- Job: one of a pair that centres a roll's card core on a spindle and keeps the roll from wandering. The user pulls one off, slides the new roll on and pushes it home, without tools.
- Spindle: smooth, 22 mm across.
- Cores: 25 to 32 mm bore must be centred. Smaller ones, down to 23 mm, may hang on the spindle between the pair.
- Length: the spindle has 346 mm between its end shoulders, and the longest roll takes 330 mm. On the smallest cores the pair stays wholly outside the roll.
- Diameter: less than a nearly empty roll, say 34 mm.
- Load: half of a 1 kg roll, plus light side pushes as sheet is drawn.
- It must still grip after years of loading, in a kitchen at 5 to 40 °C.
- 240,000 a year.

One piece has to fit every core from 25 to 32 mm, which calls for a cone: 24 mm at the nose and 32.5 mm at the back. With 346 mm for a 330 mm roll and two cones, each may be 8 mm long, and it uses all of that.

The grip comes from the ring itself. Its bore is 21.7 mm, 0.3 mm under the spindle, and a 1.5 mm slit lets it open by the 0.9 mm of girth this needs. No screw or clip is involved, and a hand can slide it.

Acetal is chosen because it springs back after long strain and slides well on metal. The cone is injection-moulded. Its back is hollowed to half its length, which leaves walls of about 1.2 mm at the back and saves a thick ring that would sink. A small chamfer at the nose end of the bore helps it onto the spindle.

The model, in CadQuery:

```python
"""Spindle cone. A slit ring that is sprung onto the spindle; its back is at z = 0."""

import math
import cadquery as cq

DRAFT = 1
SPINDLE_D = 22
CONE_D, CONE_LONG, CONE_RIM, CONE_GRIP, CONE_SLIT = (24, 32.5), 8, 0.8, 0.3, 1.5  # two slit cones centre a roll and hold it in its place
RIB = 1.2


def lean(height, angle=DRAFT):
    return height * math.tan(math.radians(angle))


bore, (nose, back) = (SPINDLE_D - CONE_GRIP) / 2, (d / 2 for d in CONE_D)
cone = (
    cq.Workplane("XZ")
    .polyline([
        (bore, 0), (bore + RIB, 0), (bore + RIB + 0.1, CONE_LONG / 2), (bore + RIB + 1, CONE_LONG / 2), (back - RIB, 0), (back, 0), (back, CONE_RIM),
        (nose, CONE_LONG), (bore + 0.3, CONE_LONG), (bore, CONE_LONG - 0.5),
    ])
    .close()
    .revolve(360, (0, 0, 0), (0, 1, 0))
)

# The slit is on the +x side and widens toward the nose
half = CONE_SLIT / 2
half_nose = half + lean(CONE_LONG)
slit = (
    cq.Workplane("YZ")
    .polyline([(-half, 0), (half, 0), (half_nose, CONE_LONG), (-half_nose, CONE_LONG)])
    .close()
    .extrude(2 * back)
)

result = cone.cut(slit)
```
